Each pole of a stacked changeover switch has a cam that works two plungers, one above and one below the shaft. They must never both drop. 200,000 a year.

Depths are from the front face of the pole's housing, radii from the axis.
- **Shaft:** steel, 6 mm square, turning 45 degrees each way. It must be covered along the whole stack. Identical cams follow at 21.5 mm pitch, and hand assembly must not misalign them.
- **Housing:** 12.2 mm bore to depth 6.6; side walls 12 mm out; the next housing starts at 21.5.
- **Plungers:** noses of 2.5 mm radius, pressed in with 28 N, at 11.5 mm in the middle position. After 18 degrees of turn they must hardly have moved. At 45 degrees one must be free to drop at least 3.5 mm.
- **Live screw points:** in to a radius of 11.2 mm, between depths 11.3 and 16.3.

Damp, -25 to +40 °C.

One recess serves both plungers. Its floor, at 7.7 mm radius, spans 48 degrees either side of centre, and straight flanks rise toward the 11.5 mm rim at 72. With its corners rounded the recess takes up 153 degrees in all, while the plungers stand 180 apart, so only one can drop. In the middle position each has nearly 14 degrees of rim left, and after 18 it has dropped only 0.1 mm. At 45 degrees the nose settles against the flank at 7.8 mm, a drop of 3.7.

The disc is 4 mm thick and ends at depth 10.8, 0.5 mm ahead of the screw points. Behind it the boss is 15 mm across, inside them.

Moulded PA6 V0 slides well when greased and insulates the shaft. The 12 mm front hub runs in the housing and reaches 4.8 mm into the cam before. A flat on it allows one way in only. The front cam has none before it, though, and fits the square shaft four ways, and the rest follow it. A quarter turn out, one plunger is dropped in the middle position; half a turn out, the two supplies are swapped. As drawn nothing prevents this, so the shaft must first be set to the middle position and the front cam put in with its recess toward the supply terminals, and every switch must be tested for continuity in all three positions before it leaves. The housing's bore is round, so the cam can't cure this alone. The lead engineer must choose whether to give the housing a notch in the rear end of the wall round the bore, 2.4 mm deep and 65 degrees either side of centre, on the side away from the supply terminals. A lug on the hub, 3 mm wide and 2 mm long, could then stop a wrongly turned cam from seating with the shaft in the middle position. Without the notch that lug would hold every cam 1.8 mm proud, so it is left off until the housing has one. Nylon swells in damp, so the flat's shoulder stays 0.6 mm clear of the cam before, and each cam has 0.2 mm of play at either end.

CAD program (build123d, mm):

```python
"""Cam. One recess serves both contacts, so that they can't close together. z = 0 is the front of the disc."""

from math import cos, radians, sin
from build123d import *

DRAFT = 0.5
PLAY = 0.1
LEAD = 0.4  # lead-in of what is pushed together blind
STEP = 45  # from 0 to 1 and to 2
SHAFT = 6
HUB, BORE, BOSS, SQUARE = 12, 12.2, 15, SHAFT + PLAY
PITCH = 21.5
CAM_Z = 6.8
CAM_R, CAM_LOW, CAM_T, CAM_DWELL, CAM_FLANK, CAM_EDGE, SLEEVE, KEY_Y = 11.5, 7.7, 4, 3, 24, 1.5, 5, 4.9
CAM_GAP = 0.6  # from a cam's rear end to the shoulder of the next: each floats in its own deck, and has room to swell
SIDES = (1, -1)
UP, DOWN = ((Align.CENTER, Align.CENTER, end) for end in (Align.MIN, Align.MAX))
CUT = Mode.SUBTRACT


def polar(r, angle):
    return r * cos(radians(angle)), r * sin(radians(angle))


def level(z):
    return Plane.XY.offset(z)


def drafted(amount, angle=DRAFT, mode=Mode.ADD, face=None):
    """Extrudes the last sketch along Z, narrowing by the draft angle (widening, if that is negative)."""
    for prism in extrude(face, amount, mode=Mode.PRIVATE).solids():
        ends = prism.faces().filter_by(Plane.XY).sort_by(Axis.Z, reverse=amount < 0)
        add(prism.draft(prism.faces() - ends, Plane(ends[0].center(), z_dir=(0, 0, amount)), angle), mode=mode)


def shaft_seat(z, *depths):
    """The square seat on the shaft, narrowest at z, with a lead-in at the end of the first depth, which is negative."""
    for depth in depths:
        drafted(depth, -DRAFT, CUT, Pos(0, 0, z) * Face.make_rect(SQUARE, SQUARE))
    drafted(2 * LEAD, 30, CUT, Pos(0, 0, z + depths[0]) * Face.make_rect(SQUARE + 2.5 * LEAD, SQUARE + 2.5 * LEAD))


low, rear = STEP + CAM_DWELL, PITCH - 0.2 - CAM_Z
high = low + CAM_FLANK
with BuildPart() as p:
    with BuildSketch() as s:
        with BuildLine():
            for side in SIDES:
                Line(polar(CAM_LOW, 180 + side * low), polar(CAM_R, 180 + side * high))
            for r, angle, middle in ((CAM_LOW, low, 180), (CAM_R, high, 0)):
                ThreePointArc(polar(r, 180 - angle), polar(r, middle), polar(r, 180 + angle))
        make_face()
        fillet(s.vertices(), CAM_EDGE)
    drafted(CAM_T)
    Cone(HUB / 2 - 0.11, HUB / 2, CAM_Z + SLEEVE, align=DOWN)
    Cone(BOSS / 2, BOSS / 2 - 0.13, rear, align=UP)
    with Locations((0, KEY_Y, rear + CAM_GAP - PITCH)):  # a flat lets each cam enter the next in one way only
        Box(HUB, 3, SLEEVE + CAM_GAP, align=(Align.CENTER, Align.MIN, Align.MAX), mode=CUT)
    with BuildSketch(level(CAM_T)):
        Circle(BORE / 2 - PLAY)
        with Locations((0, KEY_Y + 2 * PLAY)):
            Rectangle(HUB, 3, align=(Align.CENTER, Align.MIN), mode=CUT)
    drafted(rear, -DRAFT, CUT)
    shaft_seat(0, -CAM_Z - SLEEVE, CAM_T)

result = p.part
```
